Each of a stator's twelve teeth needs its two ends insulated before it is wound, and the wire's ends need terminals at one of them. One shape should serve both ends: 480,000 a year.

Datum: core's end face, z = 0; x runs outward from the motor's axis along the tooth.
- Tooth: 4.8 mm wide, tip's back at x = 17.8, slot floor at x = 23.9, a 1.5 mm hole at x = 24.85. Tape 0.2 mm thick stands 0.7 mm out of the core on both flanks.
- Coil: 0.434 mm wire, 2.7 mm thick, laid under tension.
- Two pins, 0.8 mm, with knurled feet, at x = 24.8, y = ±2.1. Their collars sit at z = 5.7, with three turns of wire below.
- Rotor at x = 16.65, metal frame at 26.25 mm radius, the next tooth 30° on. In winding the teeth stand 14.4 mm apart, and the nozzle needs 2 mm.

It runs at 120 °C beside live wire, at 200 V. The turns on the pins come within 0.5 mm of the frame, so epoxy resin is poured round coils and pins once the frame is on.

This is a bobbin's end, so the coil sets its shape. PBT-GF30 in the V0 grade insulates, takes the heat and doesn't feed a flame; at this number it is moulded.

A cap 1.3 mm thick covers the tooth, with edges rounded to 0.6 mm so that they don't cut the enamel. It stands higher than the tape beside it. Two flanges of 0.8 mm hold the wire in. They are 4.4 mm high, 0.4 above the coil, and leave the 1.3 mm that three turns need under the collars. The outer one is 11.2 mm wide, which leaves the nozzle 3.2.

Behind it a post reaches x = 25.8 and carries the pins in holes of 0.79 mm, a press fit in which the knurls bite. A slot of 1.4 mm between them brings up both wire ends. A 1.4 mm peg, 1.5 long, locates the piece until the coil ties it down.

The part in FreeCAD (millimetres):

```python
"""Tooth insulator. Caps one end of a tooth at z = 0, between the ends of two liners; its peg stands in the core."""

import math
import FreeCAD as App
import Part
from FreeCAD import Vector

TEETH = 12
TOOTH_WIDE = 4.8
TIP_BACK = 17.8
SLOT_FLOOR = 23.9
PEG_AT, PEG_HOLE, PEG_LONG = 24.85, 1.5, 1.5
CAP_T, CAP_R, FLANGE_T, CAP_DRAFT = 1.3, 0.6, 0.8, 0.5
END_HIGH = 4.4  # of an insulator above the core
POST_BACK = 25.8
POST_WIDE = 6.8
WING_WIDE = 11.2
WIRE_SLOT = 1.4
PIN_D = 0.8
PIN_AT = (24.8, 2.1)
PIN_FLOOR = 1.4
PIN_GRIP = 0.01
COIL_GAP = 0.25


def lean(high, degrees):
    return high * math.tan(math.radians(degrees))


def outline(points):
    """A flat face with straight sides."""
    return Part.Face(Part.makePolygon(points + points[:1]))


def drafted(plan, high, draft):
    """A solid on a counter-clockwise, right-angled plan, its sides leaning in and its hollow corners coned."""
    inset, up = lean(high, draft), Vector(0, 0, high)
    low = [Vector(x, y, 0) for x, y in plan]
    count = len(low)
    inward = [Vector(0, 0, 1).cross(low[(i + 1) % count] - low[i]).normalize() * inset for i in range(count)]

    # where the top edges of the two sides at each corner end and start
    tops = []
    for i, corner in enumerate(low):
        before, after = inward[i - 1], inward[i]
        if before.cross(after).z > 0:
            tops.append((corner + up + before + after, corner + up + before + after))
        else:
            tops.append((corner + up + before, corner + up + after))

    faces, rim = [outline(low)], []
    for i, corner in enumerate(low):
        end, start = tops[i]
        if (start - end).Length > inset / 2:
            middle = corner + up + (inward[i - 1] + inward[i]).normalize() * inset
            rim.append(Part.Arc(end, middle, start).toShape())
            faces.append(Part.LineSegment(corner, end).toShape().revolve(corner, Vector(0, 0, -1), 90))
        following = (i + 1) % count
        rim.append(Part.LineSegment(start, tops[following][0]).toShape())
        faces.append(outline([corner, low[following], tops[following][0], start]))
    faces.append(Part.Face(Part.Wire(rim)))
    return Part.Solid(Part.Shell(faces))


def slot_half(radius):
    """How far a coil may reach from the middle of its tooth."""
    return lean(radius, 180 / TEETH) - COIL_GAP


def insulator_flanges():
    """Plan of the inner flange, and of the outer one with its pin post."""
    front, back = TIP_BACK - FLANGE_T, SLOT_FLOOR + FLANGE_T
    inner, wing, post = slot_half(front), WING_WIDE / 2, POST_WIDE / 2
    return ([(front, -inner), (TIP_BACK, -inner), (TIP_BACK, inner), (front, inner)],
            [(SLOT_FLOOR, -wing), (back, -wing), (back, -post), (POST_BACK, -post), (POST_BACK, post), (back, post), (back, wing), (SLOT_FLOOR, wing)])


side, peg = TOOTH_WIDE / 2, PEG_HOLE / 2 - 0.05

cap_long = SLOT_FLOOR - TIP_BACK + FLANGE_T
cap = Part.makeBox(cap_long, TOOTH_WIDE, CAP_T, Vector(TIP_BACK - FLANGE_T / 2, -side, 0))
cap = cap.makeFillet(CAP_R, [e for e in cap.Edges
                             if abs(e.CenterOfMass.z - CAP_T) < 1e-6 and abs(e.Length - cap_long) < 1e-6])

flanges = [drafted(plan, END_HIGH, CAP_DRAFT) for plan in insulator_flanges()]

peg_section = [(0, 0), (peg, 0), (peg, 0.3 - PEG_LONG), (peg - 0.2, -PEG_LONG), (0, -PEG_LONG)]
core_peg = outline([Vector(PEG_AT + r, 0, z) for r, z in peg_section]).revolve(Vector(PEG_AT, 0, 0), Vector(0, 0, 1), 360)

insulator = cap.multiFuse(flanges + [core_peg]).removeSplitter()

# both ends of the wire rise here
slot_floor = CAP_T + 0.1
top_half = WIRE_SLOT / 2
floor_half = top_half - lean(END_HIGH - slot_floor, CAP_DRAFT)
slot_from = PEG_AT - POST_WIDE / 4
wire_slot = outline([
    Vector(slot_from, -floor_half, slot_floor),
    Vector(slot_from, floor_half, slot_floor),
    Vector(slot_from, top_half, END_HIGH),
    Vector(slot_from, -top_half, END_HIGH),
]).extrude(Vector(POST_WIDE / 2, 0, 0))
insulator = insulator.cut(wire_slot)

for way in (1, -1):
    insulator = insulator.cut(Part.makeCylinder((PIN_D - PIN_GRIP) / 2, END_HIGH, Vector(PIN_AT[0], way * PIN_AT[1], PIN_FLOOR)))

result = insulator.removeSplitter()
Part.show(result)
```
